Operators carry part of our long carbon pole on a shoulder strap. We need a ring for the pole that takes the strap's hook and can be moved along by hand, without tools.

The pole is 38 mm outside and must not be drilled or scratched. The hook is 5 mm thick and pulls with up to 200 N.

One of the two rings on each pole has a second job. When the pole slides through its support, the ring runs against the support's end face and stops it. That face is a ring 42 mm inside and 54 outside, and the push is 200 N. Rain and gloves are normal. Make 200 a year.

A slit ring grips the carbon all round without a hole in it. The bore is 38.1 mm and the wall 5 mm, so the ring's outside, at 48 mm, overlaps the support's face by 3 mm.

Two ears stand either side of a 2 mm slit. One is drilled 6.6 mm and the other tapped M6, for a bought hand lever. A 3 N m pull on it gives 3 / (0.2 x 0.006) = 2.5 kN. At a friction of 0.15, even two opposite contacts hold 750 N along the pole. Of the 18 mm width, 17 mm bears between the rounded ends, which keeps the pressure on the carbon near 8 MPa.

Opposite the slit, a post has a 7 mm eye for the hook, with 3.5 mm of metal beyond it. At the ring's full 18 mm the eye, with 2 mm to spare, would pass only a hook bent to an inside radius of 21 mm or more. So beyond the ring the post is milled down from both faces to 6 mm thick. It then takes any bend of 4 mm or more, and 200 N on the metal beyond the eye gives (200 x 7 / 4) / (6 x 3.5² / 6) = 29 MPa, which 6061-T6 bears easily. The whole outline is one profile, milled from 6061-T6 plate. The clamp's hole is made in a jig. Sharp edges would scratch the carbon as the ring is moved, so the bore's ends are rounded by 0.5 mm, and the slit's edges at the bore by 1 mm.

The part in build123d (millimetres):

```python
"""Strap collar."""

import math
from build123d import *

CLEAR = {2: 2.4, 3: 3.4, 4: 4.5, 5: 5.5, 6: 6.6, 8: 9, 10: 11}
SLIT = 2
TUBE_D = 38
COLLAR_T = 18
COLLAR_WALL = 5
EAR_W = 18
EAR_OUT = 8
POST_T = 6  # at the eye
EASE = 0.5  # rounding of the edges that slide on the carbon
ADD, CUT = Mode.ADD, Mode.SUBTRACT
TOP = Plane.XY
END = Plane.YZ
MIDDLE = ((0, 0),)


def rod(d, z0, z1, at=MIDDLE, plane=TOP, mode=ADD):
    with Locations(*[plane.location * Pos(x, y, (z0 + z1) / 2) for x, y in at]):
        Cylinder(d / 2, abs(z1 - z0), mode=mode)


def cone(d0, z0, d1, z1, at=MIDDLE, plane=TOP, mode=ADD):
    with Locations(*[plane.location * Pos(x, y, (z0 + z1) / 2) for x, y in at]):
        Cone(*((d0 / 2, d1 / 2) if z0 < z1 else (d1 / 2, d0 / 2)), abs(z1 - z0), mode=mode)


def block(x0, x1, y0, y1, z0, z1, mode=ADD):
    with Locations(((x0 + x1) / 2, (y0 + y1) / 2, (z0 + z1) / 2)):
        Box(abs(x1 - x0), abs(y1 - y0), abs(z1 - z0), mode=mode)


def hole(d, mouth, floor, at=MIDDLE, plane=TOP, lead=0):
    """A hole from its mouth to its floor, with a lead-in or countersink of that depth."""
    rod(d, mouth, floor, at, plane, CUT)
    if lead:
        cone(d + 2 * lead, mouth, d, mouth + math.copysign(lead, floor - mouth), at, plane, CUT)


def pad(face, z0, z1, plane=TOP, mode=ADD):
    extrude(plane.offset(z0) * face, amount=z1 - z0, dir=plane.z_dir, mode=mode)


def slit_collar(bore, post, post_w):
    """A ring with clamping ears toward -y and a post toward +y."""
    r = bore / 2 + COLLAR_WALL
    with BuildSketch(mode=Mode.PRIVATE) as face:
        Circle(r)
        with Locations((0, -(r + 15) / 2)):
            Rectangle(EAR_W, r + 15)
        with Locations((0, post / 2)):
            Rectangle(post_w, post)
        fillet([v for v in face.vertices() if abs(math.hypot(v.X, v.Y) - r) < 0.01 and abs(v.Y) > 1], 4.5)
        fillet(face.vertices().group_by(Axis.Y)[0], 2)
        Circle(bore / 2 + 0.05, mode=CUT)
        with Locations((0, -r)):
            Rectangle(SLIT, 2 * r, mode=CUT)
    return face.sketch


screw = [(-TUBE_D / 2 - COLLAR_WALL - EAR_OUT, 0)]
with BuildPart() as collar:
    pad(slit_collar(TUBE_D, TUBE_D / 2 + COLLAR_WALL + 10, 18), -COLLAR_T / 2, COLLAR_T / 2)
    for s in (1, -1):  # the post is thinned beyond the ring, so that the strap's hook goes in
        block(-EAR_W, EAR_W, TUBE_D / 2 + COLLAR_WALL, 2 * TUBE_D, s * POST_T / 2, s * COLLAR_T, CUT)
    hole(7, -COLLAR_T, COLLAR_T, [(0, TUBE_D / 2 + COLLAR_WALL + 3)])  # eye for the shoulder strap
    hole(CLEAR[6], 0, COLLAR_T, screw, END)
    hole(6, 0, -COLLAR_T, screw, END)
    bore = TUBE_D / 2 + 0.05
    # The slit's edges at the bore come first; the rounding of the bore's ends then runs on into the slit
    fillet([e for e in collar.edges().filter_by(Axis.Z) if abs(math.hypot(e.center().X, e.center().Y) - bore) < 0.01], 2 * EASE)
    fillet([e for e in collar.edges().filter_by(GeomType.CIRCLE) if abs(e.radius - bore) < 0.01], EASE)

result = collar.part
```
